- Encloses one swash-plate pump and its servo. Two per product, turned half round to each other, so delivery oil may come from either side.
- Datum: shaft axis at the inner joint; y outward, z up, x right looking along y.
- Valve block: 146 mm spigot, y 0. Swash support: 160 mm spigot, 20 mm long, joint y 170. M20 tie bolts x ±67, z ±80. 8 mm locating pins, x 0: one fixed in the valve block at z −91, one fixed in the casing for the support at z 91.
- Swash plate, 140 mm, tilts 16° about y 100; its arm reaches z 90 upright, 95 at full tilt.
- Servo piston: z 114, ends 38 and 22 mm, stoppers 40 and 24 mm, 343 bar.
- Regulator, z 150: supplies at (x, y) −44, 62; 44, 48; −31, 79; servo oil 24, 39; lever 24, 89; M8 screws 65, 33; 65, 81; 65, 152; −46, 33; −46, 106; −46, 141.
- Those supplies arrive at z 82; cradle oil passes through at x ±50, z −88.
- Mounting bolt heads, 30 mm, stand at R112, 30° off horizontal.
- G3/4 drains, high and near shaft height.
- 2,400 a year.

The swash plate's room is taller than the openings at either end: 166 mm, behind mouths of 146 and 160 mm. A sand core makes that shape, so the casing is a ductile iron casting.

A narrower cored pocket above lets the swash arm reach the servo. It parts the servo bore into a 38 mm and a 22 mm cylinder on one axis. Their mouths open to 40 and 24 mm for the stoppers, with 30° lead-ins so that the O-rings are not cut.

The casing serves at both ends, turned half round, which swaps the delivery side. Both sides therefore have a cradle oil drilling.

Oil for the regulator comes in along the shaft and turns up to the flat deck through crossed drillings. The outside is waisted near the mounting bolts to leave room for their heads. The G3/4 ports lie 10 mm below the shaft and 120 mm above it.

CAD program (FreeCAD, mm):

```python
"""Casing. The origin is on the shaft axis in the middle of the valve block, so the inner joint lies at y 64."""

import math
import FreeCAD as App
import Part
from FreeCAD import Vector

X, Y, Z = Vector(1, 0, 0), Vector(0, 1, 0), Vector(0, 0, 1)
AXIS_Z = 101
LIGHT_PRESS = 0.012
LEAD_IN, LEAD_SLOPE = 2, math.tan(math.radians(30))  # at the mouth of each bore that an O-ring enters
M8 = (8, 1.25)
M8_FINE = (8, 1)
G34 = (26.441, 1.814)
OIL_D, OVERRUN, RING_SEAT = 5, 4, 1.5  # oil drillings, how far they pass each other, and the depth of the seat for a 2 mm O-ring
CRADLE_LINE_X = 50
CRADLE_LINE_Z = -88
CRADLE_LINES = (-CRADLE_LINE_X, CRADLE_LINE_X)  # casing and support suit either pump; the valve block feeds the delivery side only
SERVO_Z = 114
SERVO_LARGE = 38
SERVO_SMALL = 22
SERVO_MOUTH = 40
SMALL_MOUTH = 24
STOPPER_L = 12
JOINT_Y = 64
CASING_Y = 234
FLANGE_Y = 270
HALF_W, DECK_Z, DECK_X, DECK_Y, CROWN_R = 88, 150, (-56, 74), 228, 139
TIE_X = 67
TIE_Z = 80
TIE_BOSS = 19
TIES = [(i * TIE_X, k * TIE_Z) for i in (1, -1) for k in (1, -1)]
INNER_MOUTH = 146
OUTER_MOUTH = 160
DOWEL_Z = 91
DRAIN = (106, -10)
FILLER = (DECK_X[1] - 3, 163, 120)
LINE_Z = 82
SUPPLY_X = 44
PILOT_X = -31
REG_SCREWS = [(65, 97), (65, 145), (65, 216), (-46, 97), (-46, 170), (-46, 205)]
SPOOL_X = 24
CONTROL_Y = 103
OTHER_Y = 112
SUPPLY_Y = 126
PILOT_Y = 143
WINDOW_Y = 153


def hole(at, along, d, depth):
    """A round hole from its mouth, cut from 3 mm outside it."""
    return [Part.makeCylinder(d / 2, depth + 3, Vector(at) - along * 3, along)]


def tapped(at, along, thread, depth, drilled):
    d, pitch = thread
    core = round(d - pitch, 1) if d < 14 else int(2 * (d - pitch)) / 2
    return hole(at, along, core, drilled) + hole(at, along, d, depth)


def dowelled(at, along, d, depth):
    return hole(at, along, d - LIGHT_PRESS, depth)


def sealed(at, along, d, depth):
    """A bore that an O-ring is pushed into."""
    lead = Part.makeCone(d / 2 + LEAD_IN * LEAD_SLOPE, d / 2 - LEAD_SLOPE, LEAD_IN + 1, Vector(at), along)
    return hole(at, along, d, depth) + [lead]


def plugged(at, along, depth):
    """An oil drilling that a taper plug shuts."""
    return tapped(at, along, M8_FINE, 9, 11) + hole(at, along, OIL_D, depth + OVERRUN)


def ringed(at, along, depth):
    """An oil drilling that crosses a joint inside an O-ring."""
    return hole(at, along, 10, RING_SEAT) + hole(at, along, OIL_D, depth + OVERRUN)


def every(groups):
    return [item for group in groups for item in group]


def prism(points, along):
    """A solid from the polygon through points."""
    return Part.Face(Part.makePolygon(points + points[:1])).extrude(along)


DECK_PORTS = [(-SUPPLY_X, SUPPLY_Y), (SUPPLY_X, OTHER_Y), (PILOT_X, PILOT_Y)]
CASING_HOLES = every([
    hole((0, JOINT_Y, 0), Y, INNER_MOUTH, 18) + hole((0, JOINT_Y, 0), Y, INNER_MOUTH + 8, 2.3),
    sealed((0, CASING_Y, 0), -Y, OUTER_MOUTH, 26),
    sealed((0, JOINT_Y, SERVO_Z), Y, SERVO_MOUTH, CONTROL_Y + 4 - JOINT_Y),
    hole((0, JOINT_Y, SERVO_Z), Y, SERVO_LARGE, 92) + hole((0, CASING_Y - 58, SERVO_Z), Y, SERVO_SMALL, 60),
    sealed((0, CASING_Y, SERVO_Z), -Y, SMALL_MOUTH, STOPPER_L + 9),
    *[hole((x, JOINT_Y, z), Y, 22, CASING_Y - JOINT_Y + 3) for x, z in TIES],
    hole((0, JOINT_Y, -DOWEL_Z), Y, 8.2, 8) + dowelled((0, CASING_Y, DOWEL_Z), -Y, 8, 10),
    *[ringed((x, JOINT_Y, LINE_Z), Y, y - JOINT_Y) + ringed((x, y, DECK_Z), -Z, DECK_Z - LINE_Z) for x, y in DECK_PORTS],
    *[ringed((x, JOINT_Y, CRADLE_LINE_Z), Y, CASING_Y - JOINT_Y) + hole((x, CASING_Y, CRADLE_LINE_Z), -Y, 10, RING_SEAT) for x in CRADLE_LINES],
    # from the spool to the servo's large end
    ringed((SPOOL_X, CONTROL_Y, DECK_Z), -Z, DECK_Z - SERVO_Z - 12) + plugged((DECK_X[1], CONTROL_Y, SERVO_Z + 12), -X, DECK_X[1] - 12),
    # from the supply to the servo's small end
    plugged((-SUPPLY_X, CASING_Y, SERVO_Z), -Y, CASING_Y - SUPPLY_Y) + plugged((DECK_X[0], 210, SERVO_Z), X, -DECK_X[0] - 8),
    hole((SPOOL_X, WINDOW_Y, DECK_Z), -Z, 34, 20) + hole((SPOOL_X, WINDOW_Y, DECK_Z), -Z, 42, RING_SEAT),
    *[tapped((x, y, DECK_Z), -Z, M8, 14, 17) for x, y in REG_SCREWS],
    tapped((-HALF_W - 2, *DRAIN), X, G34, 20, 34),  # G3/4, to empty the case down to 22 mm below the shaft
    hole(FILLER, -X, 34, 0) + tapped(FILLER, -X, G34, 20, 42),  # G3/4, to fill the case; the drain line then replaces the plug
])


def waist_face(waist):
    """The section between the ties, with arched sides."""
    x, z = waist[2]
    bulge = x + HALF_W - math.sqrt(HALF_W ** 2 - z ** 2)
    top = [Vector(-a, JOINT_Y, b) for a, b in reversed(waist)] + [Vector(a, JOINT_Y, b) for a, b in waist]
    bottom = [Vector(-p.x, JOINT_Y, -p.z) for p in top]
    right = Part.Arc(top[-1], Vector(bulge, JOINT_Y, 0), bottom[0]).toShape()
    left = Part.Arc(bottom[-1], Vector(-bulge, JOINT_Y, 0), top[0]).toShape()
    return Part.Face(Part.Wire(Part.makePolygon(top).Edges + [right] + Part.makePolygon(bottom).Edges + [left]))


def plate_rim(x, r):
    """The rim of the pad for the rating plate at station x, with corners of radius r."""
    corners = []
    for n, (j, k) in enumerate([(1, 1), (-1, 1), (-1, -1), (1, -1)]):
        centre = Vector(x, DRAIN[0] + j * (44 / 2 - 5), k * (80 / 2 - 5))
        angles = [math.radians(90 * n + a) for a in (0, 45, 90)]
        corners.append([centre + Vector(0, r * math.cos(a), r * math.sin(a)) for a in angles])
    edges = []
    for a, b in zip(corners, corners[1:] + corners[:1]):
        edges += [Part.Arc(*a).toShape(), Part.makeLine(a[2], b[0])]
    return Part.Wire(edges)


def casing_casting():
    length = CASING_Y - JOINT_Y
    low = -TIE_Z - TIE_BOSS
    section = [(0, -AXIS_Z), (TIE_X, low), (TIE_X, TIE_Z), (DECK_X[1], TIE_Z), (DECK_X[1], DECK_Z),
               (DECK_X[0], DECK_Z), (DECK_X[0], 1 - low), (-TIE_X, -low), (-TIE_X, low)]
    body = prism([Vector(x, JOINT_Y, z) for x, z in section], Y * length)
    bosses = [Part.makeCylinder(TIE_BOSS, length, Vector(x, JOINT_Y, z), Y) for x, z in TIES]
    waist = [(TIE_X + TIE_BOSS - 1, TIE_Z - 6), (77, 52), (HALF_W - 2, 20)]  # leaves room for the mounting bolts
    casting = body.multiFuse(bosses + [waist_face(waist).extrude(Y * length)]).removeSplitter()

    def lengthwise(shape):
        return [e for e in shape.Edges if abs(e.CenterOfMass.y - (JOINT_Y + CASING_Y) / 2) < 0.01]

    casting = casting.makeFillet(16, [e for e in lengthwise(casting) if abs(abs(e.CenterOfMass.z) - waist[1][1]) < 0.01])
    casting = casting.makeFillet(5, [e for e in lengthwise(casting)
                                     if TIE_Z < e.CenterOfMass.z < SERVO_Z and round(e.CenterOfMass.x, 2) in DECK_X])

    # the deck stops short of the flange
    clearance = [(0, DECK_Y + 2), (HALF_W, DECK_Y), (HALF_W, FLANGE_Y), (-HALF_W, FLANGE_Y), (-HALF_W, DECK_Y)]
    casting = casting.cut(prism([Vector(x, y, SERVO_Z) for x, y in clearance], Z * DECK_Z))

    # the arched end wall
    side = TIE_X + TIE_BOSS - 1
    wall = [(0, CASING_Y - 18), (side, CASING_Y - 14), (side, CASING_Y), (-side, CASING_Y), (-side, CASING_Y - 14)]
    wall = prism([Vector(x, y, TIE_Z) for x, y in wall], Z * CROWN_R)
    wall = wall.common(Part.makeCylinder(CROWN_R - 1, FLANGE_Y, Vector(0, 0, 0), Y))

    drain_boss = Part.makeCone(21, 19, 16, Vector(14 - HALF_W, *DRAIN), -X)

    # pad for the rating plate
    pad = Part.makeLoft([plate_rim(HALF_W - 10, 5), plate_rim(HALF_W + 4, 5 - 14 * math.tan(math.radians(5)))], True, True)
    return casting.multiFuse([wall, drain_boss, pad]).removeSplitter()


def casing_room():
    """The cored room for the rotating group, the swash arm and the tilting pin."""
    y, r, top, bottom = JOINT_Y + 16, 75, -4 + 8, -4 - 8
    length = CASING_Y - JOINT_Y - 40
    slot = Part.Wire([
        Part.Arc(Vector(r, y, top), Vector(0, y, top + r), Vector(-r, y, top)).toShape(),
        Part.makeLine(Vector(-r, y, top), Vector(-r, y, bottom)),
        Part.Arc(Vector(-r, y, bottom), Vector(0, y, bottom - r), Vector(r, y, bottom)).toShape(),
        Part.makeLine(Vector(r, y, bottom), Vector(r, y, top)),
    ])
    room = Part.Face(slot).extrude(Y * length)
    room = room.makeFillet(5, [e for e in room.Edges if abs(e.CenterOfMass.y - y - length / 2) > 1])

    pocket = [(104, 55), (212, 55), (212, 78), (196, 97), (178, 97), (178, 135), (127, 135), (127, 90), (118, 86)]
    pocket = prism([Vector(-23, a, b) for a, b in pocket], X * 56)
    pocket = pocket.makeFillet(4, [e for e in pocket.Edges if abs(e.CenterOfMass.x - (-23 + 56 / 2)) < 0.01])
    return room.fuse(pocket).removeSplitter()


casing = casing_casting().cut(casing_room())
casing = casing.cut(CASING_HOLES).removeSplitter()

result = casing
Part.show(result)
```
